We need a washer for the middle of a rotating output table. One M4 countersunk screw pulls the table onto its bearings, and the washer spreads that pull, about 2 kN, over the table.

It lies in a recess 13 mm across and 6.5 mm deep, with a flat floor and a 4.5 mm hole in the middle. The top 3 mm of the recess must stay free for the user's centring boss. The screw's head is 8.4 mm across, 2.7 mm high with a 90° cone, and may not stand above the washer. The washer stays in sight, indoors, with no cover. Quantity: 3,000 a year.

The head's height sets the thickness. At 3 mm the 2.7 mm head sinks flush, 0.3 mm remains below the point where its cone would meet the shank, and 3.5 mm of the recess stays free.

I turn it from 303 stainless bar, which cuts well and needs no coating where people can see it. The outside is 12 mm, so it drops into the 13 mm recess with 0.5 mm all round. Its flat underside has about 86 mm², and 2 kN over that is 23 MPa, easy for a steel table.

The 90° seat opens to 8.6 mm and ends in a short straight rim, which gives the head 0.1 mm all round. The bore is 4.5 mm. The upper edge has a 0.5 mm chamfer and the lower one 0.3 mm.

The model, in CadQuery:

```python
"""Clamp washer."""

import cadquery as cq

EDGE = 0.3  # edge break and lead-in
FINE_EDGE = 0.2
CLEARANCE_HOLE = {2.5: 2.9, 3: 3.4, 4: 4.5}
CLAMP_D, CLAMP_T, CLAMP_EDGE = 12, 3, 0.5
CENTRE_M = 4
CENTRE_HEAD_D = 8.4
CENTRE_HEAD_H = 2.7

CENTRE_CONE_Z = CLAMP_T - CENTRE_HEAD_H  # where the head's cone would meet the shank
CLAMP_SINK_D = CENTRE_HEAD_D + FINE_EDGE
CLAMP_HOLE_D = CLEARANCE_HOLE[CENTRE_M]
CLAMP_INSIDE = [
    (CLAMP_HOLE_D / 2, 0),
    (CLAMP_HOLE_D / 2, CENTRE_CONE_Z + (CLAMP_HOLE_D - CENTRE_M) / 2),
    (CLAMP_SINK_D / 2, CENTRE_CONE_Z + (CLAMP_SINK_D - CENTRE_M) / 2),
    (CLAMP_SINK_D / 2, CLAMP_T),
]

bore = (
    cq.Workplane("XZ")
    .polyline([(0, 0), *CLAMP_INSIDE, (0, CLAMP_T)])
    .close()
    .revolve(360, (0, 0), (0, 1))
)

washer = (
    cq.Workplane("XY")
    .circle(CLAMP_D / 2)
    .extrude(CLAMP_T)
    .faces("<Z").edges().chamfer(EDGE)
    .faces(">Z").edges().chamfer(CLAMP_EDGE)
    .cut(bore)
)

result = washer
```
